- One rivet with two jobs on a cutter's moving handle: pivot for a spring guide inside the fork, and for a lock lever outside it.
- Datum: the fork's middle plane. The cheeks lie from 4.0 to 6.28 mm on each side.
- Rear cheek: 4.1 mm hole. Front cheek: 3.1 mm hole.
- Guide: 1.9 mm thick, 4.1 mm hole, in the middle. It swings 19° at each squeeze, with up to 57 N.
- Lever: 1.52 mm thick, 4.1 mm hole, against the rear cheek. It swings 97° by thumb and props with 120 N.
- A wave washer, 4.3 × 8 mm, outside the lever, must be held at a height of 0.6 mm to give the lever its friction.
- Fixing the rivet must not pinch the fork.
- It stays in view, in rain. 20,000 a year.

If a plain rivet were closed over both cheeks, it would draw the fork together and crush the wave washer by an uncertain amount. So the shank has a step. It is 4 mm thick from the head to the inside of the front cheek, and a 3 mm tail goes on through that cheek. The tail is set into a dome, 5.3 mm across and 1.6 mm high, which clamps the front cheek alone against the step.

The step also fixes the head's distance. The head's seat lies 8.4 mm from the middle: 6.28 mm to the outside of the rear cheek, 1.52 mm for the lever and 0.6 mm for the washer. The head is 8 mm across, to cover the washer, and 1.5 mm high.

The tail has to flow when it is set, and the loads are small, so I choose soft C10C, cold-headed with the tail extruded. Nickel plating protects it where it shows.

The model, in CadQuery:

```python
"""Lock rivet. As set, with a dome on the front cheek."""

import cadquery as cq

FORK_W = 8
SHEET = 2.28
CHEEK = FORK_W / 2 + SHEET
LOCK_T = 1.52
WASHER = (4.3, 8, 0.6)  # wave washer: bore, outside, fitted height
LOCK_D, LOCK_TAIL, LOCK_HEAD = 4, 3, (8, 1.5)  # the rivet's thick shank spans the fork, and its tail is set against the step at the front cheek
DOME_D, DOME_H = 5.3, 1.6


def lock_rivet_stem():
    """From the head to the outside of the front cheek."""
    (d, h), seat, step = LOCK_HEAD, -CHEEK - LOCK_T - WASHER[2], FORK_W / 2
    return [(0, seat - h), (d / 2, seat - h), (d / 2, seat), (LOCK_D / 2, seat), (LOCK_D / 2, step), (LOCK_TAIL / 2, step), (LOCK_TAIL / 2, CHEEK)]


corners = [*lock_rivet_stem(), (DOME_D / 2, CHEEK), (DOME_D / 3, CHEEK + DOME_H), (0, CHEEK + DOME_H)]
head_rim, dome_rim = corners[1], corners[-2]

profile = (
    cq.Sketch()
    .polygon([*corners, corners[0]])
    .vertices(cq.selectors.NearestToPointSelector((*head_rim, 0)))
    .fillet(0.5)
    .reset()
    .vertices(cq.selectors.NearestToPointSelector((*dome_rim, 0)))
    .fillet(2.2)
    .reset()
)

result = cq.Workplane("XZ").placeSketch(profile).revolve(360, (0, 0, 0), (0, 1, 0))
```
